A two-wheeled caddy carries a pool cleaner. This part is its front support: it keeps the parked caddy upright and props the cradle on which the cleaner lies. Datum: middle of the wheel axle; x forward, y across, z up, in mm.

- The 10 mm axle passes through both sides of the part, between the uprights' inner faces at y ±137.5 and retaining clips at y ±111.
- The cradle's tubes also have inner faces at y ±137.5. M6 bolts join them to this part at x 420, z 62.5.
- The floor is at z −62.5.
- The cleaner's rollers, 116 in diameter, lie above, with axes at x 150 and 516, z 132.5.
- A water-filled cleaner weighs 300 N, centred at x 333; 227 N of it reaches the two bolts.
- Wet, chlorinated surroundings, outdoors.
- 4,000 a year.

The part must join two axle points, two bolts and the floor, so one bent tube can do it all without a weld. I use 25 × 1.2 mm S235, which fills the space between uprights and clips, and powder coat it.

Each leg runs straight from the axle through the bolt hole, so both holes sit on its centre line. It then turns down to a cross run on the floor at x 496. That is 163 mm ahead of the cleaner's centre, so the caddy can't tip forward under it. All bends have a radius of 38 mm.

Each leg takes 113 N at its bolt, between supports at 0 and 496: 113 × 420 × 76/496 = 7.3 N m. With a section modulus of 510 mm³ that is 14 MPa, which leaves plenty for kerbs.

The tube runs 18 mm past the axle to leave metal round the hole. A 4 mm hole under the cross run lets water out.

The part in FreeCAD (millimetres):

```python
"""Stand. The origin is the middle of the wheel axle, but x points backward here: the foot lies at x -496."""

import math
import FreeCAD as App
import Part
from FreeCAD import Vector

M6_CLEAR = 6.6
CADDY_WHEEL_D = 125
CADDY_AXLE_D = 10
PIPE_D, PIPE_WALL, FOOT_BEND = 25, 1.2, 38
PIPE_TAIL = 18  # past the axle
FRAME_Y = 150
INNER_Y = FRAME_Y - PIPE_D
WEEP_HOLE = 4
RAIL_Z = 62.5
FOOT_X, STAND_BOLT_X = -496, -420
Y = Vector(0, 1, 0)
Z = Vector(0, 0, 1)
SIDES = (-1, 1)


def bent(points, r):
    """Straights through the points, with an arc at each corner."""
    edges, last = [], points[0]
    for before, corner, after in zip(points, points[1:], points[2:]):
        a, b = (before - corner).normalize(), (after - corner).normalize()
        half = a.getAngle(b) / 2
        reach = r / math.tan(half)
        start, end = corner + a * reach, corner + b * reach
        middle = corner + (a + b).normalize() * (r / math.sin(half) - r)
        edges.append(Part.LineSegment(last, start).toShape())
        edges.append(Part.Arc(start, middle, end).toShape())
        last = end
    edges.append(Part.LineSegment(last, points[-1]).toShape())
    return Part.Wire(edges)


STAND_BOLT = Vector(STAND_BOLT_X, 0, RAIL_Z)
STAND = Vector(STAND_BOLT).normalize()


def hoop(points, y):
    return [p - Y * y for p in points] + [p + Y * y for p in points[::-1]]


points = hoop([STAND * -PIPE_TAIL, STAND * (FOOT_X / STAND.x), Vector(FOOT_X, 0, (PIPE_D - CADDY_WHEEL_D) / 2)], INNER_Y)
holes = [(Vector(), CADDY_AXLE_D + 0.5), (STAND_BOLT, M6_CLEAR)]
path = bent(points, FOOT_BEND)


def rod(radius):
    """A solid round bar along the path."""
    profile = Part.Wire([Part.Circle(points[0], points[1] - points[0], radius).toShape()])
    return path.makePipeShell([profile], True, False)


tube = rod(PIPE_D / 2).cut(rod(PIPE_D / 2 - PIPE_WALL))

for at, d in holes:
    for s in SIDES:
        tube = tube.cut(Part.makeCylinder(d / 2, 2 * PIPE_D, at + Y * (s * INNER_Y - PIPE_D), Y))

# The tube drains in the middle of its cross run.
corner = points[len(points) // 2]
tube = tube.cut(Part.makeCylinder(WEEP_HOLE / 2, PIPE_D / 4, Vector(corner.x, 0, corner.z - PIPE_D / 2), Z))

result = tube
Part.show(result)
```
